The air cylinder of a prosthetic knee rocks between two side links. One pin on each side carries it. Distances run outward from the link's inner seat face, with inward as minus, in mm.

- Link: 6 bore through 9 of metal. An M5 set screw enters the bore from the link's edge, centred at 4.5.
- Cylinder: a bronze bush of 5 bore, its flange face at −2.1 and its inner end at −7.7. The seat behind it is closed at −8.3.
- The pair of pins also keeps the cylinder central.
- The pin is put into the bush first, and the link is then pushed on over it.
- Load: 213 N across each pin, from 6 bar in the cylinder and its spring.
- Motion: 27° of rocking over the knee's full bend; sweat and rain.
- 1,600 a year.

Three diameters do the work. The outer shank is 5.98 mm for the link's bore and 7.5 mm long, so the set screw's whole tip bears on it. The journal is 4.9 mm and runs in the bush. Between them a collar, 8.6 mm across and 2 mm thick, fills the gap between link and bush to within 0.1 mm. It keeps the cylinder central and stops the pin from moving outward.

The journal is 5.5 mm long and ends 0.8 mm short of the closed seat. The load acts about 2.8 mm from the collar: 0.60 N m, or 52 MPa in the journal. The bush sees about 8 MPa.

Such low stresses need no hardening, so I chose 303 stainless, which turns easily. But its sulphur lets salty sweat pit it. Before the pin is made, the steel must change to 316L, which stands sweat and whose yield of at least 170 MPa is still three times the stress. Both ends are chamfered to enter the bush and the link easily.

The part in build123d (millimetres):

```python
"""Cylinder pin. Origin on the collar's outer face."""

from build123d import *

SLIP = 0.02
END_PLAY = 0.1
WASHER = 0.5
FRAME = 21.5  # half the width of the knee's frame, between the links
LINK_INSIDE = FRAME + WASHER + END_PLAY
LAND = 1.5
BARREL_R = 17.5
BUSH_BORE = 5
BUSH_FLANGE = 1
PIN_D, PIN_LENGTH, PIN_COLLAR_D, PIN_JOURNAL, PIN_PLAY = 6, 7.5, 8.6, 5.5, 0.1  # collar and journal
PIN_COLLAR = LINK_INSIDE - LAND - BARREL_R - BUSH_FLANGE - PIN_PLAY
UP = (Align.CENTER, Align.CENTER, Align.MIN)
DOWN = (Align.CENTER, Align.CENTER, Align.MAX)

with BuildPart() as pin:
    Cylinder((PIN_D - SLIP) / 2, PIN_LENGTH, align=UP)
    Cylinder(PIN_COLLAR_D / 2, PIN_COLLAR, align=DOWN)
    Cylinder((BUSH_BORE - PIN_PLAY) / 2, PIN_COLLAR + PIN_JOURNAL, align=DOWN)
    ends = pin.edges().filter_by(GeomType.CIRCLE).sort_by(Axis.Z)
    chamfer([ends[0], ends[-1]], 0.4)

result = pin.part
```
